An energy chain, 12 mm wide and 10 mm high, hangs in a loop beside the spine of a robot column and feeds the lifting arm; this part holds the chain's fixed end and keeps that strand from swinging when the column turns at 150°/s. With x and y from the main axis and z from the bench, the fixed strand is centred on y 88 with its back at x −71, and its end takes M3 screws at z 413 and 421, while the spine's side, at x −42, has M3 threads at y 109, z 125 and 416. The moving strand needs x −35 to −25 free, the column's cover has its inner front at y 79.5 and its side beyond x −89, the chain weighs 25 g, and 150 anchors are needed a year.

The chain hangs with only 0.025 kg × 9.8 = 0.25 N, so guiding it decides the shape. Sheet of 1.5 mm does this in one piece: 5052-H32, laser cut, with a lip bent forward and two feet bent back. This alloy takes the 1.5 mm inner radius, at which 6061-T6 would be likely to crack.

The web stands 1 mm behind the chain. The lip lies along the strand's back, takes its two end screws and stops at y 81, 1.5 mm from the cover's front. The cover's front thus serves as the trough's third wall.

The sheet is 313 mm high, from z 114 to 427, so it spans both spine threads and the chain's end. Its feet are 22 mm high. Between them the web stops 5 mm short of the spine, so each foot can be bent without the web's edge in the way. The web also ends well before the moving strand.

The part in build123d (millimetres):

```python
"""Cable anchor."""

from build123d import *

BACK_R = 176
SPINE_X = 42
CHAIN_X = -48
CHAIN_Y = 88
CHAIN_Z = 425
CHAIN_R = 18
CHAIN_H = 10
CHAIN_W = 12
CHAIN_HOLES = [(CHAIN_Y, CHAIN_Z - 4), (CHAIN_Y, CHAIN_Z - 12)]
ANCHOR_HOLES = [(109, 125), (109, 416)]
SHEET_T = 1.5
CUT = Mode.SUBTRACT
FACING = {"+Z": Rot(0, 0, 0), "-Z": Rot(180, 0, 0), "+X": Rot(0, 90, 0), "-X": Rot(0, -90, 0), "+Y": Rot(-90, 0, 0), "-Y": Rot(90, 0, 0)}


def at(points, height, way="+Z"):
    """Places that face one way; points are (x, y), (y, z) or (x, z) across it."""
    return [Pos({"Z": (u, v, height), "X": (height, u, v), "Y": (u, height, v)}[way[1]]) * FACING[way] for u, v in points]


def patch(x0, x1, y0, y1, r=0, mode=Mode.ADD):
    with Locations(((x0 + x1) / 2, (y0 + y1) / 2)):
        RectangleRounded(x1 - x0, y1 - y0, r, mode=mode) if r else Rectangle(x1 - x0, y1 - y0, mode=mode)


def posts(points, d, start, end, axis="Z", mode=Mode.ADD):
    with Locations(*at(points, (start + end) / 2, "+" + axis)):
        Cylinder(d / 2, abs(end - start), mode=mode)


def holes(points, d, start, end, axis="Z"):
    posts(points, d, start, end, axis, CUT)


def bent_angle(leg, foot, width):
    """Sheet with one bend about z: the leg lies along -x, the foot along y."""
    with BuildPart() as angle:
        with BuildSketch() as bent:
            patch(-SHEET_T, 0, 0, foot)
            patch(-leg, 0, 0, SHEET_T)
            fillet(bent.vertices().sort_by_distance((-SHEET_T, SHEET_T))[0], SHEET_T)
            fillet(bent.vertices().sort_by_distance((0, 0))[0], 2 * SHEET_T)
        extrude(amount=width / 2, both=True)
    return angle.part


ANCHOR_Y, ANCHOR_WEB, ANCHOR_FOOT, ANCHOR_LIP, ANCHOR_TAB, ANCHOR_GAP = CHAIN_Y + CHAIN_W / 2 + 1, CHAIN_R + CHAIN_H / 2 + SHEET_T - CHAIN_X - SPINE_X, 20, 14, 22, 5
ANCHOR_ENDS = ANCHOR_HOLES[0][1] - ANCHOR_TAB / 2, ANCHOR_HOLES[1][1] + ANCHOR_TAB / 2

with BuildPart() as anchor:
    with Locations(Pos(-SPINE_X - ANCHOR_WEB, ANCHOR_Y + SHEET_T, sum(ANCHOR_ENDS) / 2) * Rot(0, 0, 180)):
        add(bent_angle(ANCHOR_WEB - ANCHOR_GAP, ANCHOR_LIP + SHEET_T, ANCHOR_ENDS[1] - ANCHOR_ENDS[0]))
    with Locations(*[(-SPINE_X, ANCHOR_Y, z) for _, z in ANCHOR_HOLES]):
        add(bent_angle(10, ANCHOR_FOOT, ANCHOR_TAB))
    holes(ANCHOR_HOLES + CHAIN_HOLES, 3.4, -BACK_R, 0, "X")

result = anchor.part
```
